- Holds the axle of a pair of wheels under a paddock stand; one pair sits on each side of the stand.
- Axle: an M8 bolt, which clamps wheel, bush and wheel in one column at 10 Nm.
- Wheels: 24 mm wide, with 608 bearings flush with their faces. The inner rings are 12.5 mm outside and 8 mm inside. Only these may be touched; all else on the wheel turns.
- Frame: the bush sits across the outside of a bend in a 32 mm steel tube, which passes midway between the wheels and must not rub on them.
- Load: about 900 N from the frame to the more heavily loaded pair.
- Wet, oily floors.
- 6,000 a year, two to a stand.

The bush is a spacer and a frame joint in one, so it is turned from S355 bar, which is weldable and takes the bolt's clamp. It is 40 mm long, which leaves 4 mm between the 32 mm tube and each wheel.

A round bar would touch the bend at a single point. The 18 mm body is therefore waisted to 15 mm with a groove of 16 mm radius, which cradles the tube and locates the bush sideways for welding.

Each end steps down to 12 mm for the last 1.5 mm, so it presses on the 12.5 mm inner ring and stays clear of the rest of the wheel. The bolt's clamp, about 6.3 kN, puts 111 MPa on these steps. The bore is 8.5 mm, so the bolt still passes after welding.

CAD program (CadQuery, mm):

```python
"""Axle bush."""

import math

import cadquery as cq

TUBE_D = 32
BOLT_HOLE = 8.5
SPACER_D = 12
BUSH_D, BUSH_L = 18, 40
BUSH_WAIST, BUSH_STEP = 15, 1.5  # the waist cradles the bend; the steps touch the inner rings only
TUBE_R = TUBE_D / 2

# half height of the waist where it meets the outside of the bush
waist_z = math.sqrt(TUBE_R**2 - (BUSH_WAIST / 2 + TUBE_R - BUSH_D / 2) ** 2)
step_z = BUSH_L / 2 - BUSH_STEP

result = (
    cq.Workplane("XZ")
    .moveTo(BOLT_HOLE / 2, -BUSH_L / 2)
    .lineTo(SPACER_D / 2, -BUSH_L / 2)
    .lineTo(SPACER_D / 2, -step_z)
    .lineTo(BUSH_D / 2, -step_z)
    .lineTo(BUSH_D / 2, -waist_z)
    .threePointArc((BUSH_WAIST / 2, 0), (BUSH_D / 2, waist_z))
    .lineTo(BUSH_D / 2, step_z)
    .lineTo(SPACER_D / 2, step_z)
    .lineTo(SPACER_D / 2, BUSH_L / 2)
    .lineTo(BOLT_HOLE / 2, BUSH_L / 2)
    .close()
    .revolve(360, (0, 0, 0), (0, 1, 0))
)
```
